- Large wheel of a robot's swivel drive: it takes the motor's torque to a hollow reducer shaft.
- Datum: upper face of that shaft's flange, z up, mm. The flange is 172 mm across, with eight M8 threads on a 150 circle.
- Driving pinion: module 2.5, 25 teeth, 20° pressure angle, axis 162.5 mm away, teeth from z −5 to 24.
- A fixed tube stands in the middle, 94 mm across up to z 9 and 90 mm above. From z 9 to 22 it carries a 6818 bearing (115 outside, 13 wide), which must steady the wheel.
- Room: 276 mm across, ceiling at z 61, with screw bosses down to z 51.
- Tooth force up to 2.8 kN either way; 712 rpm; grease.
- Backlash about 0.08 mm.
- 300 a year.

The centre distance fixes the tooth count: 2 × 162.5 / 2.5 − 25 = 105. The tips then lie on 267.5 mm, which leaves 4 mm to the wall of the room.

I turn the blank from 16MnCr5, hob it, case-harden it and grind it. The shop has no step for grinding the flanks, so that work goes out to a gear grinder. The teeth need a hard surface for long running, while the core stays tough for sudden stops. A 25 mm face sits 2 mm inside the pinion's teeth at each end, so small height errors don't shorten the contact. At 2.8 kN the root stress is about 2,800 / (25 × 2.5 × 0.44) = 100 MPa.

Underneath, a recess 3 mm deep drops over the 172 mm flange and centres the wheel. Eight M8 screws go through from above, where there is room for their heads. The upper part of the bore is ground to hold the bearing's outer ring. Below it the bore narrows to 107 mm, which gives the ring a 4 mm shoulder and still clears the tube by 6.5 mm.

The model, in CadQuery:

```python
"""Centre gear. z = 0 is its underside, 3 mm below the brief's datum."""

import cadquery as cq
from math import acos, cos, degrees, pi, radians, sin, tan

LEAD_IN = 0.5
SNUG = 0.01
CLEARANCE = {8: 9}
BACKLASH = 0.04  # off each tooth, so 0.08 a mesh; the flanks are ground after hardening, for which the shop has no step


def polar(r, angle):
    return r * cos(radians(angle)), r * sin(radians(angle))


def half_tooth(module, teeth, play, r):
    """Half the angle that a 20 degree involute tooth takes at that radius."""
    pitch, involute = module * teeth / 2, lambda a: tan(a) - a
    return (pi * module / 2 - play) / (2 * pitch) + involute(radians(20)) - involute(acos(min(pitch * cos(radians(20)) / r, 1)))


def flank(module, teeth, play):
    """Radius and half angle of a tooth at three heights."""
    pitch = module * teeth / 2
    low = max(pitch * cos(radians(20)), pitch - 1.25 * module)
    return [(r, half_tooth(module, teeth, play, r)) for r in (low + (pitch + module - low) * t for t in (0, 0.35, 1))]


def tooth_gaps(module, teeth, width):
    """All that the hob takes from the blank's rim; a tooth stands on +x."""
    side = flank(module, teeth, BACKLASH)
    foot = degrees(side[0][1])
    gaps = cq.Workplane("XY").circle(side[2][0] + 5).moveTo(*polar(side[0][0], -foot))
    for k in range(teeth):
        middle = 360 * k / teeth
        rising = [polar(r, middle - degrees(h)) for r, h in side]
        falling = [polar(r, middle + degrees(h)) for r, h in side[::-1]]
        gaps = (
            gaps.threePointArc(rising[1], rising[2])
            .lineTo(*polar(side[2][0] + 0.3, middle))
            .lineTo(*falling[0])
            .threePointArc(falling[1], falling[2])
            .lineTo(*polar(side[0][0], middle + 360 / teeth - foot))
        )
    return gaps.close().extrude(width)


def tip_d(module, teeth):
    return module * (teeth + 2)


BEARINGS = {"6818": (90, 115, 13)}
SWIVEL_MODULE = 2.5
CENTRE_TEETH = 105
CENTRE_GEAR_WIDTH = 25
CENTRE_FLANGE_D = 172

tip_r = tip_d(SWIVEL_MODULE, CENTRE_TEETH) / 2
flange_r = CENTRE_FLANGE_D / 2
bore_r = 107 / 2
seat_r = (BEARINGS["6818"][1] - SNUG) / 2
seat_z = CENTRE_GEAR_WIDTH - BEARINGS["6818"][2]

blank = (
    cq.Workplane("XZ")
    .polyline([
        # outside
        (tip_r - LEAD_IN, 0),
        (tip_r, LEAD_IN),
        (tip_r, CENTRE_GEAR_WIDTH - LEAD_IN),
        (tip_r - LEAD_IN, CENTRE_GEAR_WIDTH),
        # bearing seat
        (seat_r + LEAD_IN, CENTRE_GEAR_WIDTH),
        (seat_r, CENTRE_GEAR_WIDTH - LEAD_IN),
        (seat_r, seat_z),
        # bore
        (bore_r + LEAD_IN, seat_z),
        (bore_r, seat_z - LEAD_IN),
        (bore_r, 3 + LEAD_IN),
        (bore_r + LEAD_IN, 3),
        # flange recess
        (flange_r, 3),
        (flange_r, LEAD_IN),
        (flange_r + LEAD_IN, 0),
    ])
    .close()
    .revolve(360, (0, 0, 0), (0, 1, 0))
)

gear = blank.cut(tooth_gaps(SWIVEL_MODULE, CENTRE_TEETH, CENTRE_GEAR_WIDTH))

result = (
    gear.faces(">Z")
    .workplane(origin=(0, 0, CENTRE_GEAR_WIDTH))
    .polarArray(150 / 2, 0, 360, 8)
    .hole(CLEARANCE[8])
)
```
